An emergency stop box has to sit at each side of a vehicle's cabinet, facing outward. Please design what carries it; one drawing should serve both sides, 60 pieces a year.

Take the centre of the box's back as datum. The box is 68 × 68 mm and has two M4 inserts on a diagonal: 20 mm forward and 27 mm down, and 20 mm rearward and 27 mm up. The right-hand box is mounted upside down.

The cabinet's rear wall is the only support. Its face lies 53.2 mm forward of the datum, square to the box's back. It has two M6 weld nuts, 18 mm above and below the datum and 38 mm inboard of it. A partition post stands 109 mm inboard.

Someone will hit the button hard: allow 300 N inward on the box's centre. Dry indoor air.

Box and wall stand at right angles, so one fold joins them. The bracket is an L of 4.76 mm S235, laser-cut, folded at a 10 mm inside radius and powder coated.

The face under the box is 68 mm high, like the box, and runs 87 mm back from the wall to the box's rear edge. Two 4.5 mm holes take the M4 screws from behind. The foot on the wall reaches 55 mm inboard, far enough for two 6.6 mm holes over the weld nuts and well short of the post.

A 300 N blow acts 51 mm from the middle of the foot's thickness, which gives 15.3 N m. The weakest section runs through the foot's two holes: 54.8 × 4.76² / 6 = 207 mm³, or 74 MPa. The outline is symmetrical about mid-height and the box holes lie on a diagonal through the centre, so the same piece turned half round fits the other side.

CAD program (CadQuery, mm):

```python
"""Stop bracket, as it sits on the left: the origin is the centre of the box's back, x points rearward, y up and z outward."""

import cadquery as cq

T5 = 4.76
R5 = 10
CLEAR = {3: 3.4, 4: 4.5, 5: 5.5, 6: 6.6, 8: 9, 10: 11, 12: 13.5}  # clearance holes
SIDES = (1, -1)  # above, below the datum
BATTERY_TO = 826
STATION_SCREWS = [(-20, -27), (20, 27)]
STATION_WIDE = 68
CABINET_STOP = (604, 884, 1078)
STOP_FOOT, STOP_BACK, STOP_BRACKET_SCREWS = 55, CABINET_STOP[1] - BATTERY_TO - T5, [(s * 18, -38) for s in SIDES]

half = STATION_WIDE / 2
bend = R5 + T5
bracket = (
    cq.Workplane("XZ")
    .moveTo(T5 - STOP_BACK, -STOP_FOOT)
    .lineTo(T5 - STOP_BACK, -bend)
    .tangentArcPoint((R5, R5))
    .lineTo(half, -T5)
    .lineTo(half, 0)
    .lineTo(bend - STOP_BACK, 0)
    .tangentArcPoint((-bend, -bend))
    .lineTo(-STOP_BACK, -STOP_FOOT)
    .close()
    .extrude(half, both=True)
    .copyWorkplane(cq.Workplane("XY"))
    .pushPoints(STATION_SCREWS)
    .circle(CLEAR[4] / 2)
    .cutBlind(-T5)
    .copyWorkplane(cq.Workplane("YZ", origin=(-STOP_BACK, 0, 0)))
    .pushPoints(STOP_BRACKET_SCREWS)
    .circle(CLEAR[6] / 2)
    .cutBlind(T5)
)

result = bracket
```
